The middle brush of a pool cleaner has soft strips that wear out. Its core carries four of them, evenly spaced, and passes the torque along.

- Strips: each slides in from the end. Foot 2.2 mm thick and 5.7 mm wide, centred 10 mm from the axis; neck 2.2 mm wide. The slits between their fingers begin 17 mm from the axis, so stay inside that.
- Ends: a square spigot of 12.74 mm enters each, 13 mm deep at one end and 16 mm at the other. Their shoulders are 130 mm apart.
- Torque: 0.5 N m, from one spigot.
- Permanently in pool water.
- We need 60,000 a year at a low price.

Everything that this part mates with can have the same section from end to end: strips slide in lengthwise and the spigots are square. That makes it an extrusion, sawn to 130 mm, with no mould and no long cores. PVC extrudes well and stands pool water.

The outside is a 26 mm circle. A 13 mm square hole with 2 mm corner radii takes the spigots with 0.13 mm on each side and passes the torque without a pin. Four T-grooves hold the strips: 6 mm wide and 2.4 mm deep for the foot, with a 2.4 mm neck. That leaves 2.3 mm of wall between groove and square, and lips about 1.5 mm thick over the foot. The grooves are open at both ends, so a worn strip slides out once an end piece is off.

The model, in build123d:

```python
"""Centre brush core. Extruded, with T-grooves for the strips"""

from build123d import *

TUBE_Y0 = 7
CORE_Y1 = 137
CORE_R = 13
SQUARE = 13
STRIPS = 4

with BuildPart() as core:
    with BuildSketch(Plane.XY.offset(TUBE_Y0)):
        Circle(CORE_R)
        RectangleRounded(SQUARE, SQUARE, 2, mode=Mode.SUBTRACT)
        with PolarLocations(CORE_R - 3, STRIPS):
            Rectangle(2.4, 6, mode=Mode.SUBTRACT)
        with PolarLocations(CORE_R - 1, STRIPS):
            Rectangle(3, 2.4, mode=Mode.SUBTRACT)
    extrude(amount=CORE_Y1 - TUBE_Y0)

result = core.part
```
